A lifting plate in a warehouse carrier sinks to 147 mm above the top of a gear, or 145 mm on its hard stops, and in that position grease has to get from a nipple in the plate onto the gear's teeth. The piece that brings it there rides up and down with the plate. It fits an M6 thread that runs through the 15 mm plate directly over the gear's pitch circle, whose top 5.5 mm the nipple takes up. It carries no load but its own weight, must never touch the turning gear, and is made 300 times a year.

A straight tube does this, as the thread already stands over the teeth. I cut it from 6 mm steel tube with a 3 mm bore and thread the upper end M6 directly, so it needs no fitting. The 1.5 mm wall leaves about 0.9 mm under the thread's root, enough for a pipe that is open at the bottom and hardly sees pressure.

It is 150 mm long. Eight millimetres screw into the plate, which leaves 1.5 mm to the nipple, and 142 mm hang below. Lowered, the end stops 5 mm above the gear, and still 3 mm with the plate on its hard stops. That is close enough for the grease to drop onto the teeth. Zinc plating keeps rust off the outside. It reaches only a few millimetres into the 3 mm bore, where the grease itself keeps the steel from rusting.

CAD program (CadQuery, mm):

```python
"""Grease pipe."""

import cadquery as cq

GREASE_WAY = 3
PIPE_D = 6
PIPE_L = 150


result = (
    cq.Workplane("XY")
    .circle(PIPE_D / 2)
    .circle(GREASE_WAY / 2)
    .extrude(PIPE_L)
)
```
